Two screws pull a chuck's top jaw down onto its serrated slide; this nut, hidden in the slide's T-slot, takes their thread. Heights are from the slide's tooth tips.

Requirements:
- T-slot: 14 mm throat down to 10 mm below the tips, then 21 mm wide to 19 mm below. It is open at the outer end.
- Top jaw: underside 0.87 mm below the tips, with a groove 14 mm wide and 5 mm deep. The nut must also locate it sideways.
- Two M12 screws, class 12.9, 25 mm apart, tips 14.9 mm below the tooth tips, tightened to 100 N·m (about 42 kN each).
- It must slide by hand when slack, and survive frequent jaw changes in coolant.
- 4,800 a year.

The two screws pull with 84 kN together, so the nut is 42CrMo4, milled from sawn bar, toughened and blackened. One T-section along its whole length keeps the milling simple.

The tongue is ground to 13.94 mm, for 0.06 mm of play in the slot. It stands 2.5 mm above the tooth tips, so it enters the top jaw's groove by 3.4 mm and locates it.

The head is 20 mm wide and 8.5 mm thick, which leaves 0.5 mm below it. The nut is 45 mm long. Its shoulders bear on 2 x 3 x 45 = 270 mm², at about 310 MPa.

Thread engagement is 14.9 + 2.5 = 17.4 mm, or 1.4 diameters. An M12 thread leaves only 1 mm of tongue on each side.

With a plain inside corner between tongue and shoulders the nut couldn't seat properly: the radius that a cutter or wheel leaves there would ride on the throat's edge, which is only 0.03 mm away. So each side of the tongue has a round-cornered groove at its foot, 1 mm high and 0.3 mm deep. That leaves 0.67 mm beside the thread and about 374 mm² of tongue, so even the full 84 kN stresses it at 225 MPa, which toughened 42CrMo4 bears easily; the shoulders keep their 270 mm².

CAD program (build123d, mm):

```python
"""T-nut. x runs along the slot and z up toward the top jaw; z = 0 is at the shoulders, 10 mm below the tooth tips."""

from build123d import *

PLAY = 0.06  # of the tongue in the slot
EDGE = 0.5
SLOT_W = 14
JAW_M = 12
JAW_SCREW_GAP = 25
TNUT_L, TNUT_W, TNUT_H, TNUT_HEAD = 45, 20, 21, 8.5
FOOT_H, FOOT_DEEP, FOOT_R = 1, 0.3, 0.25  # grooves at the tongue's foot, clear of the throat's edges
UP = (Align.CENTER, Align.CENTER, Align.MIN)
DOWN = (Align.CENTER, Align.CENTER, Align.MAX)

with BuildPart() as nut:
    Box(TNUT_L, TNUT_W, TNUT_HEAD, align=DOWN)
    Box(TNUT_L, SLOT_W - PLAY, TNUT_H - TNUT_HEAD, align=UP)
    chamfer(nut.edges().group_by(Axis.Z)[0], EDGE)
    with BuildSketch(Plane.YZ):
        with Locations((0, FOOT_H / 2)), GridLocations(SLOT_W - PLAY, 0, 2, 1):
            RectangleRounded(2 * FOOT_DEEP, FOOT_H, FOOT_R)
    extrude(amount=TNUT_L, both=True, mode=Mode.SUBTRACT)
    with GridLocations(JAW_SCREW_GAP, 0, 2, 1):
        Hole(JAW_M / 2)

result = nut.part
```
